- Stiff top edge of a plastic divider between two rows of hard disks. It catches the latches of both rows.
- Datum: the cap's middle lengthwise, the divider's middle plane, and heights above the drawer's bottom.
- Six disks at 28.7 mm pitch on each side. Their carriers' faces are 2.8 mm from the middle plane.
- Latch pawls: two for each disk, 4.7 mm either side of its middle, 3 mm wide, from height 164 to 168.7. They reach to 0.5 mm from the middle plane. Each may pull up with 25 N.
- The divider's web, 1.6 mm thick, stands inside up to height 170.3, with one face on the middle plane. It is cut away at each pawl, 4 mm wide from height 163.5 up. At the first and last disk it has a key 2 mm wide, up to height 171.1.
- A light rod 2 mm wide and 1.6 mm thick comes up at each disk's middle, on the other side of the middle plane from the web, to height 171.1 and must be seen from above.
- Ends: sheet walls 86.1 mm from the middle, with slots 5.3 x 6.3 mm at height 158. In some places the outer wall stands 90 mm away.
- Lid above 172.
- 56,000 a year.

Two pawls from opposite sides must both bite within 5.6 mm, so the walls have to be thin. The cap is an upturned channel of 0.8 mm galvanised steel, 5 mm wide and 20 mm high. Each pawl passes 2 mm beyond its outer face.

The pawl windows are 4 mm wide and end at 169.4, which leaves 0.7 mm above the pawl so that it always clicks in. The 2.6 mm of sheet above each window takes the 25 N pull.

Tabs on both walls go into the end slots. The outer ones are 4 mm longer, so the same cap reaches the wall that stands further out.

The light shows through slots 2.4 mm wide, cut in from both edges of the top, with a bridge of 0.9 mm left in the middle.

56,000 a year justify a progressive die that pierces, trims and folds the strip. Round holes between the disks complete the pattern.

The model, in FreeCAD:

```python
"""Divider cap."""

import FreeCAD as App
import Part
from FreeCAD import Vector

T = 1  # galvanised sheet; every inside bend radius is one thickness
HALF = 219
TOP = 172
PLAY, LATCH_PLAY = 0.3, 0.7  # between guides; behind a barb or pawl, so that it always clicks
CHANNEL = 26.5  # half the clear width of the centre channel
PITCH = 28.7
BAYS = 6
BANK = PITCH * BAYS
REAR_BANK_X = CHANNEL + T + BANK / 2
FRONT_BANK_X = REAR_BANK_X + PITCH / 2
BAY_XS = [(k - (BAYS - 1) / 2) * PITCH for k in range(BAYS)]
GAP_XS = [(k - BAYS / 2) * PITCH for k in range(BAYS + 1)]
OUTER_X = FRONT_BANK_X + BANK / 2
CAP_T = 0.8
CAP_W = 5
CAP_Z = 152
CAP_TAB_Z = 158
CAP_TAB = 6
ROD = 2
ROOF_Z = TOP - 1.6
PAWL_TOP = ROOF_Z - 1.7
PAWL_Z = 164
PAWL_X = 4.7
PAWL_W = 3


def bar(width, top, radius):
    """A bar along x, standing on CAP_Z, with its two long top edges rounded."""
    length = BANK - PLAY
    box = Part.makeBox(length, width, top - CAP_Z, Vector(-length / 2, -width / 2, CAP_Z))
    edges = [e for e in box.Edges if e.BoundBox.ZMin > top - 0.01 and e.BoundBox.XLength > width]
    return box.makeFillet(radius, edges)


y = (CAP_W - CAP_T) / 2
cap = bar(CAP_W, TOP, 2 * CAP_T).cut(bar(CAP_W - 2 * CAP_T, TOP - CAP_T, CAP_T))

tab_start = -BANK / 2 - T
tab_end = BANK / 2 + HALF - OUTER_X
light_w, light_h, light_d = ROD + 0.4, 4.8, CAP_W - 0.9
tabs = []
cuts = []
for side in (-1, 1):
    tabs.append(
        Part.makeBox(
            tab_end - tab_start, CAP_T, CAP_TAB,
            Vector(tab_start, side * y - CAP_T / 2, CAP_TAB_Z - CAP_TAB / 2),
        )
    )
    for x in BAY_XS:  # each bay's light; a bridge stays
        corner = Vector(x - light_w / 2, side * CAP_W / 2 - light_d / 2, TOP - light_h / 2)
        cuts.append(Part.makeBox(light_w, light_d, light_h, corner))

pawl_window_top = PAWL_TOP + LATCH_PLAY
for x in BAY_XS:
    for side in (-1, 1):
        corner = Vector(x + side * PAWL_X - (PAWL_W + 1) / 2, -CAP_W, PAWL_Z - 0.5)
        cuts.append(Part.makeBox(PAWL_W + 1, 2 * CAP_W, pawl_window_top - PAWL_Z + 0.5, corner))

for x in GAP_XS[1:-1]:
    for z, diameter in ((164.5, 6), (156, 2.5)):
        cuts.append(Part.makeCylinder(diameter / 2, 2 * CAP_W, Vector(x, -CAP_W, z), Vector(0, 1, 0)))

cap = cap.multiFuse(tabs).removeSplitter()
result = cap.cut(cuts).removeSplitter()
Part.show(result)
```
